A lift's carriage is built round an upright box, 200 mm square outside and 1,070 mm high. This part is the half of the box that faces the post's back wall. Datum: the box's underside and its vertical centre line.

The front half is an 8 mm channel whose edges end on the centre plane. Welded to this part are a 120 mm wide lock ladder on its back, slider pads on its sides at heights of 80 and 1,010 mm, and three decks inside.

The vehicle's load bends the box with up to 26 kN·m just above the arms, 320 mm up. Parked on the locks, the ladder hangs about 36 kN on this wall. With the carriage down, an oil fitting 19.6 mm across its corners passes straight out through the back, its axis 7 mm above the underside. Indoors, near road salt. 1,200 a year.

Closing the box with a second folded channel puts the two long seams on the side walls' centre plane, where bending from front to back is least. The shell is 200 mm wide, 100 mm deep and 1,070 mm high, in 8 mm S355 of cold-forming grade, with 12 mm inside radii.

The finished box has a section modulus of about 357,000 mm³, so 26 kN·m gives some 73 MPa. That leaves room for the local loads of ladder and slider pads, which are welded straight to the flat walls.

A notch 50 mm wide and 35 mm high in the back's lower edge passes over the oil fitting. Its corners are rounded to 10 mm, because it cuts a loaded wall. The blank is laser-cut with the notch in it and folded twice. The shell is powder-coated with the finished carriage.

CAD program (CadQuery, mm):

```python
"""Back shell."""

import cadquery as cq

BOX = 200
BOX_H = 1070
BOX_T = 8
BOX_R = 12


def block(t, r):
    """The box's back half, t inside its outer faces, with its back corners rounded to r."""
    return (
        cq.Workplane("XY", origin=(t - BOX / 2, 0, 0))
        .box(BOX / 2 - t, BOX - 2 * t, BOX_H, centered=(False, True, False))
        .edges("|Z and <X")
        .fillet(r)
    )


shell = block(0, BOX_R + BOX_T).cut(block(BOX_T, BOX_R))

opening = (  # clears the oil fitting
    cq.Workplane("YZ", origin=(-BOX / 2, 0, 0))
    .rect(50, 70)
    .extrude(BOX_T)
    .edges("|X")
    .fillet(10)
)

result = shell.cut(opening)
```
